Design the rail that joins the front and rear posts at the top of a machine guard, above a side door. The posts are 45 mm square slotted profiles, 8 mm slot, with 930 mm between their facing sides; they have key holes on the rail's axis, 22.5 mm below their tops. Two cross rails butt against its inner face, 305 and 655 mm behind the front post's rear face, each with an M8 button-head screw in the middle of its end. The roof sheet lies on top, level with the posts, and the door's upper edge is 52 mm below that level. Roof, cross rails and the valves on them put about 60 N on each side. The guard is used indoors, and ten rails are needed a year.

With 60 N to carry, strength doesn't settle the section; the joints do. The cross rails' screw heads need a slot on the inner face, so I take 45 mm profile with an 8 mm slot, in 6063-T6. It also leaves 52 - 45 = 7 mm over the door.

The length is the full 930 mm between the posts. Both ends are tapped M8, 17.5 mm deep, in the profile's own core. The end screws' heads slide into the posts' slots and are tightened through the posts' key holes.

Two 7 mm holes run right across the rail, 305 and 655 mm from its front end. A hexagon key passes through them to the cross rails' screws from outside. The work is one saw cut at each end, two drilled holes and two threads, all in a simple jig.

CAD program (build123d, mm):

```python
"""Top side rail, drawn along z: its front end lies at z = 0, and its top faces +y."""

import functools
from build123d import *

RIGHT, BACK, UP = Vector(1, 0, 0), Vector(0, 1, 0), Vector(0, 0, 1)
DOWN = -UP
HANGING = (Align.CENTER, Align.CENTER, Align.MAX)
TAP_DRILL = {3: 2.5, 4: 3.3, 5: 4.2, 6: 5, 8: 6.8, 10: 8.5, 12: 10.2}
CLEAR = {3: 3.4, 4: 4.5, 5: 5.5, 6: 6.6, 8: 9}  # ISO 273 medium
GRID = 45
HALF = GRID / 2
SLOT_W, SLOT_LIP, SLOT_DEEP = 8.2, 4.5, 14
SLOT_ROOM, SLOT_SHOULDER, SLOT_FLOOR = 22, 9.6, 13.6
PROFILE_R, PROFILE_WALL, CORNER_VOID = 3, 2, 7.2
LEG_CORE_VOID, LEG_SIDE_VOID = 28, 18.6
END_THREAD = 8
END_TAP = 17.5
KEY_HOLE = 7  # lets the hexagon key reach an end screw
HEAD_HOLE = 14
DEPTH = 1020
ROOF_RAIL_Y, REAR_ROOF_RAIL_Y = 350, 700
TOP_SIDE_SPAN = DEPTH - 2 * GRID


def at(origin, z=UP, x=None):
    """A place whose z axis points along z, and its x axis along x."""
    return Location(Plane(origin, x_dir=x or (BACK if abs(z.X) > 0.9 else RIGHT), z_dir=z))


def drill(d, depth):
    Cylinder(d / 2, depth, align=HANGING, mode=Mode.SUBTRACT)


def slot_outline(face, offset=0):
    """One T-slot that opens toward +y in the face at y = face."""
    half = [(SLOT_W / 2, face + 1), (SLOT_W / 2, face - SLOT_LIP), (SLOT_ROOM / 2, face - SLOT_LIP), (SLOT_ROOM / 2, face - SLOT_SHOULDER), (SLOT_FLOOR / 2, face - SLOT_DEEP)]
    return [(offset - x, y) for x, y in half] + [(offset + x, y) for x, y in half[::-1]]


@functools.cache
def section(cells):
    """The extrusion's section: one cell is 45 x 45, two are 90 x 90."""
    side = cells * GRID
    offsets = [(k - (cells - 1) / 2) * GRID for k in range(cells)]
    with BuildSketch() as outline:
        RectangleRounded(side, side, PROFILE_R)
        with PolarLocations(0, 4):
            for offset in offsets:
                Polygon(*slot_outline(side / 2, offset), align=None, mode=Mode.SUBTRACT)
            if cells == 2:
                neck, belly, inner = LEG_SIDE_VOID / 2, LEG_CORE_VOID / 2 - 2, LEG_CORE_VOID / 2 + PROFILE_WALL
                half = [(belly, inner), (belly, GRID - SLOT_DEEP), (neck, GRID - SLOT_SHOULDER), (neck, GRID - PROFILE_WALL)]
                Polygon(*half, *[(-x, y) for x, y in half[::-1]], align=None, mode=Mode.SUBTRACT)
        corner = side - 2 * PROFILE_WALL - CORNER_VOID
        with GridLocations(corner, corner, 2, 2):
            Rectangle(CORNER_VOID, CORNER_VOID, mode=Mode.SUBTRACT)
        with GridLocations(GRID, GRID, cells, cells):
            Circle(TAP_DRILL[END_THREAD] / 2, mode=Mode.SUBTRACT)
        if cells == 2:
            Rectangle(LEG_CORE_VOID, LEG_CORE_VOID, mode=Mode.SUBTRACT)
    return outline.sketch


length = TOP_SIDE_SPAN
tapped = (0, 1)
across = [ROOF_RAIL_Y - GRID, REAR_ROOF_RAIL_Y - GRID]
upright = ()
bolts = ()

with BuildPart() as bar:
    extrude(section(1), length)
    for end in tapped:
        with Locations(at((0, 0, end * length), UP if end else DOWN)):
            drill(END_THREAD, END_TAP)
    for z in across:
        with Locations(at((HALF, 0, z), RIGHT)):
            drill(KEY_HOLE, GRID)
    for z in upright:
        with Locations(at((0, HALF, z), BACK)):
            drill(KEY_HOLE, GRID)
    for z in bolts:
        with Locations(at((0, HALF, z), BACK)):
            drill(CLEAR[END_THREAD], GRID)
            drill(HEAD_HOLE, SLOT_SHOULDER)

result = bar.part
```
